- Job: the suction cup of a robot's vacuum gripper, sealing holder to panel. 20,000 a year.
- Datum: the holder's flat backing plate, facing down, and its centre axis.
- Plate pins: six, 3 mm across, 4 mm long, on a 41 mm circle; two opposite groups of three at 45° pitch.
- Steel support: disc 52.5 mm across, from 6 to 7.5 mm below the plate; on top of it a collar 27.6 mm across, 0.8 mm high; a 19.5 mm boss runs up to the plate. Metal stops fix the gap, and no separate gasket is allowed.
- Air leaves through the support's centre.
- Loads at 60 kPa vacuum: 75 N pull, 38 N sideways; theoretical force four times the pull.
- Panels: dry, up to 150 °C briefly, 3 mm height error, never touching steel.
- Room: 90 mm circle, 15 mm below the plate.
- Two-part tool, no side cores.

Four times 75 N at 0.06 MPa needs 5,000 mm², hence an 80 mm lip. Hot panels point to silicone, compression moulded between a core and a one-piece cavity.

The height adds up from the plate: 6 mm of web, 1.5 mm of disc, 1 mm of air and 4 mm of stroke make 12.5 mm. The skirt's underside falls at 18° from the stops to the lip, so it can lie flat on the panel, and its wall thins to 0.6 mm at the rim. Eight channels part the stops, or the resting panel would cut the skirt off from the vacuum.

Since the gap is fixed, a half-round bead 1.2 mm high gives the squeeze: 1.2 of 7.2 mm, 17%. Its 48.5 mm circle lies outside the pin holes and inside the disc's edge.

A 1.2 mm groove rounds the corner between hub and skirt. The 63 mm hub strips out past the 62 mm ring that forms it, squeezed by 1.6%. Bore, seat and holes have 1° of draft.

CAD program (FreeCAD, mm):

```python
"""Pad. The origin is on the centre axis, level with the lip, Z up; the holder's plate lies on top at Z = 12.5."""

import FreeCAD as App
import Part
from FreeCAD import Vector
from math import cos, radians, sin, tan

LIP_D = 80
LIP_EDGE = 0.6
SKIRT_SLOPE = 30
BAND_D = 72  # the thin sealing band ends here
LIP_LAND = 0.3  # the flat that touches the work first
CUP_SLOPE = 18  # the underside is one cone from the ribs to the lip, so the flattened skirt keeps its lip on the work
LEDGE_W = 0.5  # the sealing band is set back into that cone by a ledge of this width
HEIGHT = 12.5
HUB_D = 63
HUB_EDGE_R = 1
NECK_D = 62
NECK_R = 1.2
BORE_D = 20
HOLE_D = 3.4  # right through; the holder's ISO 2338 pins of 3 mm stand in them against turning
HOLE_CIRCLE_D = 41
HOLE_PITCH = 45
HOLES_IN_GROUP = 3
HOLE_GROUPS = 2
GRIP = 6  # the gap that collar and boss keep between disc and plate
SEAT_D = 53  # the disc carries the hub out to its rim
STEP_D = 28  # the bore's wider, lower end, which centres the pad on the collar
STEP_DEPTH = 1
STEP_LEAD = 0.3  # lead-in for the collar
BEAD_D = 48.5  # the sealing bead runs outside the bore and all six holes
BEAD_R = 1.2  # the disc presses it level with the seat: 1.2 of 7.2, a squeeze of 17%
STROKE = 4  # from first touch until the work lies on the ribs; also the room for the crest of curved work
RIBS = 8
CHANNEL_R = 2  # section of the air channels between the ribs
CHANNEL_DEPTH = 1.5  # at the seat
CHANNEL_SWEEP_R = 7  # their floor runs out in the skirt on this radius
PIN_DRAFT = 1  # bore, seat and holes widen downward
CORNER_R = 0.5  # against tearing, and as a lead-in for the support


def skirt_z(r):
    """Height of the skirt's outer face at radius r."""
    return LIP_EDGE + (LIP_D / 2 - r) * tan(radians(SKIRT_SLOPE))


def cup_z(r):
    """Height of the skirt's inner cone at radius r."""
    return (LIP_D / 2 - LIP_LAND - r) * tan(radians(CUP_SLOPE))


def drafted(d, depth):
    """Radius of a cored hole of diameter d, so far below its narrow end."""
    return d / 2 + depth * tan(radians(PIN_DRAFT))


def arc(centre, start, end):
    """Start, middle and end of the shorter arc about centre."""
    middle = (start - centre) + (end - centre)
    return start, centre + middle.normalize() * (start - centre).Length, end


def fillet(before, corner, after, radius):
    """Arc that rounds the corner between two straight lines."""
    u = (before - corner).normalize()
    v = (after - corner).normalize()
    half = u.getAngle(v) / 2
    centre = corner + (u + v).normalize() * (radius / sin(half))
    setback = radius / tan(half)
    return arc(centre, corner + u * setback, corner + v * setback)


NECK_X = NECK_D / 2 + NECK_R
NECK_Z = skirt_z(NECK_X) + NECK_R / cos(radians(SKIRT_SLOPE))
BAND_Z = cup_z(BAND_D / 2 - LEDGE_W)
ROOT_R = LIP_D / 2 - LIP_LAND - STROKE / tan(radians(CUP_SLOPE))
SEAT_Z = HEIGHT - GRIP
STEP_Z = SEAT_Z + STEP_DEPTH


def half_section():
    """Hub, bead, neck, skirt and lip, as radius and height."""
    slope = radians(SKIRT_SLOPE)
    neck = Vector(NECK_X, 0, NECK_Z)
    neck_foot = neck - Vector(sin(slope), 0, cos(slope)) * NECK_R

    # The hub's lower edge is rounded into the neck
    reach = NECK_R + CORNER_R
    foot_x = HUB_D / 2 - CORNER_R
    foot = Vector(foot_x, 0, NECK_Z + (reach**2 - (NECK_X - foot_x) ** 2) ** 0.5)
    neck_top = neck + (foot - neck) * (NECK_R / reach)
    hub_foot = Vector(HUB_D / 2, 0, foot.z)

    hub_edge = Vector(HUB_D / 2, 0, HEIGHT)
    bore_top = Vector(BORE_D / 2, 0, HEIGHT)
    bore_foot = Vector(drafted(BORE_D, HEIGHT - STEP_Z), 0, STEP_Z)
    step = [Vector(STEP_D / 2, 0, STEP_Z), Vector(drafted(STEP_D, STEP_DEPTH), 0, SEAT_Z)]
    seat = [Vector(SEAT_D / 2, 0, SEAT_Z), Vector(drafted(SEAT_D, SEAT_Z - STROKE), 0, STROKE)]
    cup = [Vector(ROOT_R, 0, STROKE), Vector(BAND_D / 2 - LEDGE_W, 0, BAND_Z), Vector(BAND_D / 2, 0, BAND_Z)]
    lip = [Vector(LIP_D / 2 - LIP_LAND, 0, 0), Vector(LIP_D / 2, 0, 0), Vector(LIP_D / 2, 0, LIP_EDGE)]

    # The bead runs into the seat on a fillet at either side
    bead = Vector(BEAD_D / 2, 0, SEAT_Z)
    reach = BEAD_R + CORNER_R
    offset = (reach**2 - CORNER_R**2) ** 0.5
    inner = bead + Vector(-offset, 0, -CORNER_R)
    outer = bead + Vector(offset, 0, -CORNER_R)
    bead_start = bead + (inner - bead) * (BEAD_R / reach)
    bead_end = bead + (outer - bead) * (BEAD_R / reach)

    # Arcs have three points, sharp corners one; straight lines join them
    pieces = [
        arc(foot, neck_top, hub_foot),
        fillet(hub_foot, hub_edge, bore_top, HUB_EDGE_R),
        (bore_top,),
        fillet(bore_top, bore_foot, step[0], CORNER_R),
        fillet(bore_foot, step[0], step[1], CORNER_R),
        (step[1] + (step[0] - step[1]).normalize() * STEP_LEAD,),
        (step[1] + Vector(STEP_LEAD, 0, 0),),
        arc(inner, inner + Vector(0, 0, CORNER_R), bead_start),
        arc(bead, bead_start, bead_end),
        arc(outer, bead_end, outer + Vector(0, 0, CORNER_R)),
        fillet(step[1], seat[0], seat[1], CORNER_R),
        fillet(seat[0], seat[1], cup[0], CORNER_R),
        fillet(seat[1], cup[0], cup[1], CORNER_R),
        fillet(cup[0], cup[1], cup[2], CORNER_R),
        fillet(cup[1], cup[2], lip[0], CORNER_R),
        (lip[0],),
        (lip[1],),
        (lip[2],),
        arc(neck, neck_foot, neck_top),
    ]
    edges = []
    for piece, following in zip(pieces, pieces[1:] + pieces[:1]):
        if len(piece) == 3:
            edges.append(Part.Arc(*piece).toShape())
        if (following[0] - piece[-1]).Length > 1e-6:
            edges.append(Part.LineSegment(piece[-1], following[0]).toShape())
    return Part.Face(Part.Wire(edges))


def channel_wheel():
    """Wheel with a round rim, which cuts the channel on the +X side."""
    hub = Vector(SEAT_D / 2, 0, STROKE + CHANNEL_DEPTH - CHANNEL_SWEEP_R)
    side = Vector(0, CHANNEL_R, 0)
    rim = hub - Vector(0, 0, CHANNEL_SWEEP_R - CHANNEL_R)
    sides = Part.makePolygon([rim + side, hub + side, hub - side, rim - side])
    tread = Part.Arc(rim - side, rim - Vector(0, 0, CHANNEL_R), rim + side).toShape()
    profile = Part.Face(Part.Wire(sides.Edges + [tread]))
    return profile.revolve(hub, Vector(0, 1, 0), 360)


section = half_section()
pad = section.revolve(Vector(0, 0, 0), Vector(0, 0, 1), 360)

# Channels part the ribs, so that the vacuum reaches the skirt while the work lies on them
channel = channel_wheel()
for i in range(RIBS):
    pad = pad.cut(channel.rotated(Vector(0, 0, 0), Vector(0, 0, 1), i * 360 / RIBS))

# Holes
group = HOLE_PITCH * (HOLES_IN_GROUP - 1)
hole = Part.makeCone(drafted(HOLE_D, GRIP), HOLE_D / 2, GRIP, Vector(HOLE_CIRCLE_D / 2, 0, SEAT_Z))
for i in range(HOLE_GROUPS):
    start = 90 + i * 360 / HOLE_GROUPS - group / 2
    for j in range(HOLES_IN_GROUP):
        pad = pad.cut(hole.rotated(Vector(0, 0, 0), Vector(0, 0, 1), start + j * HOLE_PITCH))

result = pad
Part.show(result)
```
